A drone stands on the four ends of its two skids, which are level carbon tubes (80 GPa along them), 390 mm long, 16 mm outside and 14 mm inside, cut off square. Each end needs something soft that grips the ground, closes the tube against mud, and stays on without tools or glue, yet can be replaced. Halfway along the skid a metal fitting reaches 10.5 mm below the tube's axis and must stay off the ground. A hard landing puts 60 N on each end, or 120 N if one touches first. It lives outdoors, in sun and rain, and we need 1,200 a year.

EPDM stands sun and rain, and at 1,200 a year a simple compression mould pays. The foot is a cap, 22 mm long, with a blind bore of 15.2 mm. Stretched over a 16 mm tube it grips by 0.8 mm on diameter, so it needs no glue and can be pulled off. A 0.8 mm chamfer at the mouth starts it on the tube.

The outside is largest 9 mm from the closed end: 27 mm across, so the tube's axis stands 13.5 mm up. That keeps the metal fitting 3 mm clear of the ground, less what the skid bends and the rubber squashes in a landing. With 60 N on each end, the 175 mm of tube between fitting and foot bend by 1 mm, which leaves 2 mm for the rubber; there are 5.5 mm of it under the tube. Pressed 2 mm deep, a patch of about 13 by 13 mm is squashed by 1 mm on average, which at 4 MPa, usual for a medium-hard EPDM, takes about 120 N. So the fitting stays off the ground. If one end touches first, the fitting, being halfway, sinks only half as far as that end. The mould parts at this widest line, and the shape falls away from it both ways. Towards the mouth it narrows to 20 mm. The closed end is 5 mm thick, because the tube's sharp edge pushes on it whenever the skid hits something head-on.

CAD program (CadQuery, mm):

```python
"""Foot, drawn upright: closed end at z = 0, mouth up. On the skid its axis lies level."""

import cadquery as cq

SKID_D = 16
FOOT_D, FOOT_L, FOOT_END, FOOT_BELLY, FOOT_MOUTH_D, FOOT_GRIP = 27, 22, 5, 9, 20, 0.8

foot = (
    cq.Workplane("XZ")
    .polyline([(0, 0), (FOOT_D / 2 - 0.5, 0), (FOOT_D / 2, FOOT_BELLY), (FOOT_D / 2 - 0.3, FOOT_BELLY + 5), (FOOT_MOUTH_D / 2, FOOT_L), (0, FOOT_L)])
    .close()
    .revolve(360, (0, 0), (0, 1))
    .edges("%CIRCLE")
    .filter(lambda e: round(e.Center().z, 3) in (0, FOOT_BELLY + 5))
    .fillet(4)
    .faces(">Z")
    .workplane(origin=(0, 0, FOOT_L))
    .hole(SKID_D - FOOT_GRIP, FOOT_L - FOOT_END)
    .faces(">Z")
    .edges(cq.selectors.RadiusNthSelector(0))
    .chamfer(0.8)
)

result = foot
```
